- Job: top cross member at the front and the rear of a field rover's body frame. One piece is to serve both places.
- Datum: its middle; distances run across the rover.
- Below it stand 40 mm square uprights: at ±380 and ±660 in front, at ±520 and ±660 at the rear.
- 40 mm square rails meet its inner face at ±250 and ±380, flush on top.
- Covers are screwed to its outer face with M5, at mid-height: at ±60, ±320, ±440 and ±620 in front, at ±440 at the rear. They must come off for service.
- At the rear, the 6 mm bracket plates of the track linkages lie flat on its outer face, from ±500 outward.
- The side covers' inner faces are at ±681; leave at least 2 mm at each end for a foam seal.
- Worst vertical load at each of ±250, in a hoist lift: 1.1 kN in front, 1.8 kN at the rear.
- Outdoors, wet and muddy. 50 a year.

The rear position governs, as its nearest uprights are 270 mm outside the loads: 1.8 kN x 270 mm = 486 N m. A 40 mm square tube matches the rails and uprights, so all faces come flush for welding and for the covers. With a 2 mm wall it has about 3.5 cm³ of section modulus, which gives 139 MPa, about 60 % of the yield of S235.

The tube is sawn to 1,357 mm. Its ends lie at ±678.5 and leave 2.5 mm to the side covers for the seal.

A 2 mm wall is too thin for a lasting M5 thread, so the outer wall has eight 7 mm holes for blind rivet nuts. They sit at mid-height of a side wall, on the neutral axis for vertical load, and cost almost no strength. All eight are drilled in every tube, so one jig and one piece serve front and rear. The rear tube gets nuts at ±440 only: at ±620 their 1 mm heads would hold the bracket plates off. Powder coating follows welding.

CAD program (CadQuery, mm):

```python
"""Upper cross tube."""

import cadquery as cq


def both(*values):
    return [s * v for v in values for s in (-1, 1)]


HALF_GAUGE = 590
SKIN = 1.5
RIVET_NUT = {5: (7, 10, 1, 12, 5.5), 6: (9, 13, 1.5, 14, 6.5)}  # blind rivet nuts: hole, head, its height, shank, thread
RIVET_HOLE = RIVET_NUT[5][0]
TUBE, TUBE_WALL, TUBE_BORE_R = 40, 3, 2
LIGHT_WALL = 2  # of the upper frame, which carries covers and payload; the lower frame and the rear uprights take the running gear
RAIL_W = 70
FRAME_W = RAIL_W + TUBE / 2
FRAME_Y = HALF_GAUGE + FRAME_W
NOSE_SCREW_Y, POD_SCREW_Y = (60, 320), (440, 620)


def square_tube(length, wall=TUBE_WALL, side=TUBE):
    """Along x, about its middle."""
    bore = (
        cq.Workplane("XY")
        .box(length, side - 2 * wall, side - 2 * wall)
        .edges("|X")
        .fillet(TUBE_BORE_R)
    )
    return (
        cq.Workplane("XY")
        .box(length, side, side)
        .edges("|X")
        .fillet(wall + TUBE_BORE_R)
        .cut(bore)
    )


tube = (
    square_tube(2 * (FRAME_Y - SKIN), LIGHT_WALL)
    .copyWorkplane(cq.Workplane("XZ", origin=(0, TUBE / 2, 0)))
    .pushPoints([(y, 0) for y in both(*NOSE_SCREW_Y, *POD_SCREW_Y)])
    .circle(RIVET_HOLE / 2)
    .cutBlind(TUBE_WALL + 1)
)

result = tube
```
